Design the cover of a small classroom rover. Children lift the robot by it: 10 N with jerks. Datum: centre of the deck's top face; x forward, y left, h up, in mm.
- Deck: 132×104, R7, 3 thick. Peg holes at x −53.5, −0.5, 52.5, y ±48: 4.5 wide in the middle, 4.9 at the corners, where spring noses stand 1.45 from the axis, outward along x, at h −1.5.
- Sockets: right, x −21 to 31, h 11 to 26; left, x 6 to 24, below h 7.5.
- Slide-in mounts, tops at h 65.5: fan 30 wide, rear x 36.6, y −31; camera 25, front x 59.8, y 0; sensor 23.8, rear x 53.2, y 29.5. Tongues 2.5×2.4, fan's and sensor's outer ones 3.2 thick; barbs inward (camera: right), 0.9 proud, 20.5–24 down.
- Lens and fan centres: h 50.5.
- Slider board 76.2×21.6, left; tilt board 25.4×17.8, roof.
- AA battery lead, two wires 1.2 thick: enters at the rear, y 39.5, h 2.5. Camera ribbon: runs back under the roof.

150 yearly.

Printed in PLA with the roof down, the shell grows its rails and pegs upward, and supports stand in the wall openings and, outside, under the bezel's 4 mm ledge. Walls are 2.5 mm and the roof is 2.4.

The six pegs are 4 mm across and reach 4 mm below the deck plate. Each stands on a boss that passes the lifting load to the wall. Five of the bosses run into the wall at 45°, so they print without support. The port window cuts the middle right one off flat at h 7.75, so the window's support must reach 3.9 mm in from the wall to carry it. The corner pegs have 45° notches for the spring noses, with 0.1 mm of play, so the springs rest unbent.

Each mount gets two grooved rails, 26.5 mm long, tied to the walls. A window in one rail catches the barb. The outer grooves for fan and sensor are wider, to suit their thicker tongues.

The right wall has a 52 x 21.5 mm port window. On the left a bezel, 4 mm proud, makes room for the slider; a lip at the rear end and one screw hold its board. The front has a five-slot grille, a 12.6 mm camera opening and a stepped opening for the sensor.

CAD program (CadQuery, mm):

```python
"""Shell."""

import math
import cadquery as cq

SIDES = (1, -1)  # left, right
SLIDE_PLAY = 0.25
PILOT_M25 = 2.0
PILOT_DEPTH = 7
BOSS_D = 6
BODY_L, BODY_W, CORNER_R = 132, 104, 7
SHELL_H, WALL, ROOF_T, ROOF_CHAMFER, INNER_CHAMFER = 69, 2.5, 2.4, 3, 1.5
CEILING_H = SHELL_H - ROOF_T
ROOF_BLEND, EDGE_BLEND, BEZEL_BLEND = 2.5, 0.7, 1
CREASE_H, NOSE_LEAN, TAIL_LEAN = 33, 3.5, 1.5
WINDOW_X, WINDOW_H, WINDOW_SIZE, WINDOW_R = 6, 18.5, (52, 21.5), 3.5
TRIM_PROUD, TRIM_R = 1.8, 0.5
BAR_X, BAR_TOP_H, BAR_PITCH, BAR_W, BAR_LENGTHS = -6, 51.5, 6, 2.4, (31.5, 22, 13)
RIB_X, RIB_H, RIB_PITCH, RIB_W, RIB_RISE, RIB_SLANT, RIB_COUNT = -39.5, 29.7, 7.3, 2.8, 13.2, 21, 3
NAMEPLATE_Y, NAMEPLATE_H, NAMEPLATE_SIZE, NAMEPLATE_PROUD = -21.8, 11, (41, 8), 1.5
EYE_H, EYE_D = 50.5, 12.6
FAN_Y, GRILLE_SLOT, GRILLE_PITCH, GRILLE_COUNT = -31, (20, 3), 4.7, 5
SENSOR_Y = 29.5
POCKET_STEPS = ((18.5, 20), (18.5, 25.5), (22.5, 27), (22.5, 52), (26.5, 53.5), (26.5, 65.5))  # width, height
SLIDER_X, SLIDER_H = -3, 29
BEZEL_SIZE, BEZEL_PROUD, BEZEL_CHAMFER, BEZEL_SLOT = (80, 30), 4, 1.5, (69, 8.4)
NOTCH_X, NOTCH_W, NOTCH_TOP_H = 14.8, 23.6, 10
DIMPLE_X, DIMPLE_Y, DIMPLE_PITCH, DIMPLE_D, DIMPLE_DEPTH, DIMPLE_COUNT = -55, 26.5, 11, 8, 0.6, 3
PEG_X, PEG_PITCH, PEG_Y, PEG_D, PEG_PROUD, PEG_TIP = -0.5, 53, 48, 4, 4, 0.8
PEG_PLACES = [(PEG_X + k * PEG_PITCH, side * PEG_Y) for k in (-1, 0, 1) for side in SIDES]
PEG_BOSS_W, PEG_BOSS_H, PEG_FLOAT, PEG_ROOT = 4.8, 8, 0.45, 0.3
LEAD_NOTCH_Y, LEAD_NOTCH = 39.5, (7, 5)  # way in for the AA lead
CHANNEL_X, CHANNEL_L, CHANNEL_W, CHANNEL_DEPTH, CHANNEL_LIP = 30, 12, 17, 5, 2  # ribbon channel
CRADLE_X, CRADLE_Y, CRADLE_BOSS_H = -32, 14, 6  # accelerometer cradle
LIP_LAP = 2
LIP_PLAY = 0.2
LIP_GAP = 8
RIB_T = 1.6
DETENTS = [(x, y, math.copysign(1, x)) for x, y in PEG_PLACES if x != PEG_X]  # place, and the way outward
DETENT_GRIP = 0.55
DETENT_LAND = 0.6
DETENT_PLAY = 0.1
MOUNT_TOP_H = 65.5
TONGUE_T = 2.4
TONGUE_W = 2.5
TONGUE_L = 6
RAIL_PLAY = 0.15
KEYED_T = 3.2  # a plain tongue so thick can't enter the latch's groove
FINGER_L = 18
BARB_L = 3.5
RAIL_L = TONGUE_L + FINGER_L + 2.5
FAN_MOUNT_X = 36.6
FAN_MOUNT_W = 30
CAMERA_MOUNT_X = 59.8
CAMERA_MOUNT_W = 25
SENSOR_MOUNT_X = 53.2
SENSOR_MOUNT_W = 23.8
PLATE_T = 3
PCB_T = 1.6
FAN_W = 30
SLIDER_BOARD = (76.2, 21.6)
SLIDER_HOLES = (38.1, 16.5)
POT = (75, 9, 6.5)
BEZEL_SKIN = 1.5
SLIDER_Y = BODY_W / 2 + BEZEL_PROUD - BEZEL_SKIN - POT[2]  # face of the slider's board
SLIDER_SCREW = (-SLIDER_HOLES[0] / 2, -SLIDER_HOLES[1] / 2)  # in line with the port window, through which it is driven
TILT_BOARD, TILT_HOLES = (25.4, 17.8), (20.3, 12.7)
ON_BASE = (True, True, False)


def block(xs, ys, zs, plane="XY"):
    """A box between two values of each of x, y and z of a plane."""
    middle = tuple(sum(span) / 2 for span in (xs, ys, zs))
    return cq.Workplane(plane).pushPoints([middle]).box(*(abs(span[1] - span[0]) for span in (xs, ys, zs)))


def about(middle, width):
    return middle - width / 2, middle + width / 2


def front_plane(x, y=0, h=0):
    """Faces forward: its x runs to the robot's left, its y up."""
    return cq.Plane((x, y, h), (0, 1, 0), (1, 0, 0))


def side_plane(side, y, x=0, h=0):
    """Faces out of the left (1) or right (-1) side, its y up."""
    return cq.Plane((x, side * y, h), (-side, 0, 0), (0, side, 0))


def rounded_rect(width, height, r, place=(0, 0, 0)):
    """A sketch of a rectangle with round corners, its middle at a place."""
    return cq.Sketch().rect(width, height).vertices().fillet(r).moved(cq.Location(cq.Vector(*place)))


FAN_SEAT = front_plane(FAN_MOUNT_X, FAN_Y, MOUNT_TOP_H)
SENSOR_SEAT = front_plane(SENSOR_MOUNT_X, SENSOR_Y, MOUNT_TOP_H)
CAMERA_SEAT = cq.Plane((CAMERA_MOUNT_X, 0, MOUNT_TOP_H), (0, -1, 0), (-1, 0, 0))
FAN_EDGES, CAMERA_EDGES, SENSOR_EDGES = (FAN_MOUNT_W, 1, KEYED_T), (CAMERA_MOUNT_W, 1, TONGUE_T), (SENSOR_MOUNT_W, -1, KEYED_T)
SEATS = ((FAN_SEAT, FAN_EDGES), (CAMERA_SEAT, CAMERA_EDGES), (SENSOR_SEAT, SENSOR_EDGES))


def shell_section(height, inset):
    """The shell's plan at a height; above the crease its nose and tail lean in."""
    lean = min(max(height - CREASE_H, 0) / (SHELL_H - ROOF_CHAMFER - CREASE_H), 1)
    nose, tail = NOSE_LEAN * lean, TAIL_LEAN * lean
    return rounded_rect(BODY_L - nose - tail - 2 * inset, BODY_W - 2 * inset, CORNER_R - inset, ((tail - nose) / 2, 0, height))


def detent_profile(x, y, fore, play=0):
    """A detent's nose beside the peg at x, y, with ramps of 45 degrees; with play, the notch that it lies in."""
    tip, root = PEG_D / 2 - DETENT_GRIP - play, PEG_D / 2 + PEG_FLOAT
    return (
        cq.Workplane(cq.Plane((x, y, -PLATE_T / 2), (fore, 0, 0), (0, -fore, 0)))
        .polyline([(tip, -DETENT_LAND / 2), (root, tip - root - DETENT_LAND / 2), (root, root - tip + DETENT_LAND / 2), (tip, DETENT_LAND / 2)])
        .close()
    )


outer_y, inner_y, inner_x = BODY_W / 2, BODY_W / 2 - WALL, BODY_L / 2 - WALL
right_wall, left_wall = side_plane(-1, outer_y), side_plane(1, outer_y, SLIDER_X, SLIDER_H)
outside = [shell_section(*row) for row in ((0, 0), (CREASE_H, 0), (SHELL_H - ROOF_CHAMFER, 0), (SHELL_H, ROOF_CHAMFER))]
inside = [shell_section(*row) for row in ((0, WALL), (CREASE_H, WALL), (CEILING_H - INNER_CHAMFER, WALL), (CEILING_H, WALL + INNER_CHAMFER))]

shell = cq.Workplane("XY").placeSketch(*outside).loft(ruled=True)
shell = shell.edges(
    cq.selectors.BoxSelector((-BODY_L, -BODY_W, SHELL_H - ROOF_CHAMFER - 0.1), (BODY_L, BODY_W, SHELL_H - ROOF_CHAMFER + 0.1))
).fillet(ROOF_BLEND)
shell = shell.cut(cq.Workplane("XY").placeSketch(*inside).loft(ruled=True))

# Pegs, each on a round-nosed boss that runs out into the wall at 45 degrees; the corner pegs have a notch within the plate
reach = inner_y - PEG_Y + PEG_BOSS_W / 2
shell = shell.union(cq.Workplane("XY").pushPoints(PEG_PLACES).circle(PEG_BOSS_W / 2).extrude(PEG_BOSS_H + reach))
for x, y in PEG_PLACES:
    side = math.copysign(1, y)
    shell = shell.union(block(about(x, PEG_BOSS_W), (y, side * inner_y), (0, PEG_BOSS_H + reach)))
    shell = shell.cut(
        cq.Workplane(front_plane(x, side * inner_y, PEG_BOSS_H + reach))
        .polyline([(0, 0), (-side * reach, 0), (-side * reach, -reach)])
        .close()
        .extrude(PEG_BOSS_W / 2, both=True)
    )
peg_end = -PLATE_T - PEG_PROUD
peg = (
    cq.Workplane("XZ")
    .polyline([
        (0, 0),
        (PEG_D / 2 + PEG_ROOT, 0),
        (PEG_D / 2, -PEG_ROOT),
        (PEG_D / 2, peg_end + PEG_TIP),
        (PEG_D / 2 - PEG_TIP, peg_end),
        (0, peg_end),
    ])
    .close()
    .revolve(360, (0, 0, 0), (0, 1, 0))
)
for x, y in PEG_PLACES:
    shell = shell.union(peg.translate((x, y, 0)))
for x, y, fore in DETENTS:
    shell = shell.cut(detent_profile(x, y, fore, DETENT_PLAY).extrude(PEG_D / 2, both=True))

# Right wall: three bars, three slanted ribs, port window
bars = [
    rounded_rect(length, BAR_W, TRIM_R, (BAR_X + length / 2, BAR_TOP_H - k * BAR_PITCH, 0))
    for k, length in enumerate(BAR_LENGTHS)
]
shell = shell.union(cq.Workplane(right_wall).placeSketch(*bars).extrude(TRIM_PROUD))
shift = RIB_RISE / 2 * math.tan(math.radians(RIB_SLANT))
for k in range(RIB_COUNT):
    rib_x = RIB_X + (k - (RIB_COUNT - 1) / 2) * RIB_PITCH
    shell = shell.union(
        cq.Workplane(right_wall)
        .polyline([(rib_x + u * RIB_W / 2 - v * shift, RIB_H + v * RIB_RISE / 2) for u, v in ((-1, -1), (1, -1), (1, 1), (-1, 1))])
        .close()
        .extrude(TRIM_PROUD)
    )
shell = shell.faces("<Y").edges().chamfer(TRIM_R / 2)
shell = shell.cut(
    cq.Workplane(right_wall)
    .placeSketch(rounded_rect(*WINDOW_SIZE, WINDOW_R, (WINDOW_X, WINDOW_H, 0)))
    .extrude(-WALL - reach)
)
shell = shell.edges(
    cq.selectors.BoxSelector(
        (WINDOW_X - WINDOW_SIZE[0] / 2 - 1, -outer_y - 0.1, WINDOW_H - WINDOW_SIZE[1] / 2 - 1),
        (WINDOW_X + WINDOW_SIZE[0] / 2 + 1, -outer_y + 0.1, WINDOW_H + WINDOW_SIZE[1] / 2 + 1),
    )
).fillet(EDGE_BLEND)

# Left wall: slider bezel with its slot; behind it a pocket, four pads and a lip for the board; notch for the power button and charging plug
shell = shell.union(cq.Workplane(left_wall).placeSketch(rounded_rect(*BEZEL_SIZE, 2)).extrude(BEZEL_PROUD))
shell = shell.edges(
    cq.selectors.BoxSelector(
        (SLIDER_X - BEZEL_SIZE[0] / 2 - 1, outer_y - 0.1, SLIDER_H - BEZEL_SIZE[1] / 2 - 1),
        (SLIDER_X + BEZEL_SIZE[0] / 2 + 1, outer_y + 0.1, SLIDER_H + BEZEL_SIZE[1] / 2 + 1),
    )
).fillet(BEZEL_BLEND)
shell = shell.faces(">Y").edges().chamfer(BEZEL_CHAMFER)
slider_seat = side_plane(1, SLIDER_Y, SLIDER_X, SLIDER_H)
back, end = SLIDER_Y - PCB_T - LIP_PLAY, SLIDER_X - SLIDER_BOARD[0] / 2
lip_xs, lip_ys, lip_h = (end - SLIDE_PLAY - RIB_T, end + LIP_LAP), (back - RIB_T, back), (SLIDER_H - SLIDER_BOARD[1] / 2, CEILING_H)
shell = (
    shell.union(block((lip_xs[0], end - SLIDE_PLAY), (back, inner_y), lip_h))
    .union(block(lip_xs, lip_ys, lip_h))
    .cut(block(lip_xs, (back - RIB_T, back + LIP_PLAY), about(SLIDER_H, LIP_GAP)))
    .union(cq.Workplane(slider_seat).rarray(*SLIDER_HOLES, 2, 2).circle(BOSS_D / 2).extrude(inner_y - SLIDER_Y))
    .cut(cq.Workplane(slider_seat).box(POT[0] + 4 * SLIDE_PLAY, POT[1] + 2 * SLIDE_PLAY, POT[2] + 0.2, centered=ON_BASE))
    .cut(cq.Workplane(slider_seat).pushPoints([SLIDER_SCREW]).circle(PILOT_M25 / 2).extrude(PILOT_DEPTH))
    .cut(cq.Workplane(slider_seat).box(*BEZEL_SLOT, POT[2] + BEZEL_SKIN, centered=ON_BASE))
    .cut(block(about(NOTCH_X, NOTCH_W), (inner_y, outer_y), (0, NOTCH_TOP_H)))
)

# Front: nameplate, grille, camera opening, stepped sensor pocket
shell = shell.union(
    cq.Workplane(front_plane(BODY_L / 2, NAMEPLATE_Y, NAMEPLATE_H))
    .placeSketch(rounded_rect(*NAMEPLATE_SIZE, TRIM_R))
    .extrude(NAMEPLATE_PROUD)
)
shell = shell.faces(">X").edges().chamfer(TRIM_R / 2)
front_cut = -NOSE_LEAN - WALL - INNER_CHAMFER
shell = shell.cut(
    cq.Workplane(front_plane(BODY_L / 2, FAN_Y, EYE_H))
    .rarray(1, GRILLE_PITCH, 1, GRILLE_COUNT)
    .rect(*GRILLE_SLOT)
    .extrude(front_cut)
)
shell = shell.cut(
    cq.Workplane(front_plane(BODY_L / 2))
    .polyline([(SENSOR_Y + w / 2, h) for w, h in POCKET_STEPS] + [(SENSOR_Y - w / 2, h) for w, h in POCKET_STEPS[::-1]])
    .close()
    .extrude(front_cut)
)
shell = shell.cut(cq.Workplane(front_plane(BODY_L / 2, 0, EYE_H)).circle(EYE_D / 2).extrude(front_cut))
shell = shell.edges(cq.selectors.NearestToPointSelector((BODY_L / 2, 0, EYE_H))).fillet(EDGE_BLEND)

# Rails for the three mounts, tied to the walls by webs; a window in one of each pair takes the barb
rail_out, rail_h = TONGUE_W + RAIL_PLAY + RIB_T, (MOUNT_TOP_H - RAIL_L, CEILING_H)
for seat, (width, hand, plain_t) in SEATS:
    for side, thick in ((hand, TONGUE_T), (-hand, plain_t)):
        shell = shell.union(block(
            (side * (width / 2 + SLIDE_PLAY), side * (width / 2 + rail_out)),
            (-RAIL_L, CEILING_H - MOUNT_TOP_H),
            (-RIB_T, thick + SLIDE_PLAY + RIB_T),
            seat,
        ))
duct_y = FAN_Y + FAN_W / 2 + 2 * SLIDE_PLAY
shell = shell.union(block((FAN_MOUNT_X, CAMERA_MOUNT_X - TONGUE_T), (duct_y, duct_y + RIB_T), rail_h))
shell = shell.union(block((SENSOR_MOUNT_X, SENSOR_MOUNT_X + RIB_T), (SENSOR_Y + SENSOR_MOUNT_W / 2 + rail_out, inner_y), rail_h))
for seat, (width, hand, plain_t) in SEATS:
    for side, thick in ((hand, TONGUE_T), (-hand, plain_t)):
        shell = shell.cut(block((0, side * (width / 2 + TONGUE_W + RAIL_PLAY)), (-RAIL_L, 0.2), (0, thick + SLIDE_PLAY), seat))
    shell = shell.cut(block(
        (0, hand * (width / 2 + rail_out)),
        about(BARB_L / 2 - TONGUE_L - FINGER_L, BARB_L + 0.4),
        (0, TONGUE_T + SLIDE_PLAY),
        seat,
    ))

# Under the roof: ribbon channel and accelerometer cradle
inner, outer = CHANNEL_W / 2, CHANNEL_W / 2 + RIB_T
channel = [
    (inner, 0),
    (inner, CHANNEL_LIP - CHANNEL_DEPTH + 1),
    (inner - CHANNEL_LIP, 1 - CHANNEL_DEPTH),
    (inner - CHANNEL_LIP, -CHANNEL_DEPTH),
    (outer, -CHANNEL_DEPTH),
    (outer, 0),
]
for side in SIDES:
    shell = shell.union(
        cq.Workplane(front_plane(CHANNEL_X, 0, CEILING_H))
        .polyline([(side * u, v) for u, v in channel])
        .close()
        .extrude(CHANNEL_L / 2, both=True)
    )
cradle = cq.Plane((CRADLE_X, CRADLE_Y, CEILING_H - CRADLE_BOSS_H), (1, 0, 0), (0, 0, 1))
shell = shell.union(cq.Workplane(cradle).rarray(*TILT_HOLES, 2, 2).circle(BOSS_D / 2).extrude(CRADLE_BOSS_H))
shell = shell.cut(cq.Workplane(cradle).rarray(*TILT_HOLES, 2, 2).circle(PILOT_M25 / 2).extrude(PILOT_DEPTH))
for side in SIDES:
    fence_y = side * (TILT_BOARD[1] + 2 * SLIDE_PLAY + RIB_T) / 2
    shell = shell.union(block(about(0, TILT_BOARD[0]), about(fence_y, RIB_T), (-PCB_T, CRADLE_BOSS_H), cradle))

# Three shallow dimples in the roof; a notch in the rear rim for the AA lead
shell = shell.cut(
    cq.Workplane("XY", origin=(DIMPLE_X, DIMPLE_Y, SHELL_H))
    .rarray(1, DIMPLE_PITCH, 1, DIMPLE_COUNT)
    .circle(DIMPLE_D / 2)
    .extrude(-DIMPLE_DEPTH)
)
shell = shell.cut(block((-BODY_L / 2, -inner_x), about(LEAD_NOTCH_Y, LEAD_NOTCH[0]), (0, LEAD_NOTCH[1])))

result = shell
```
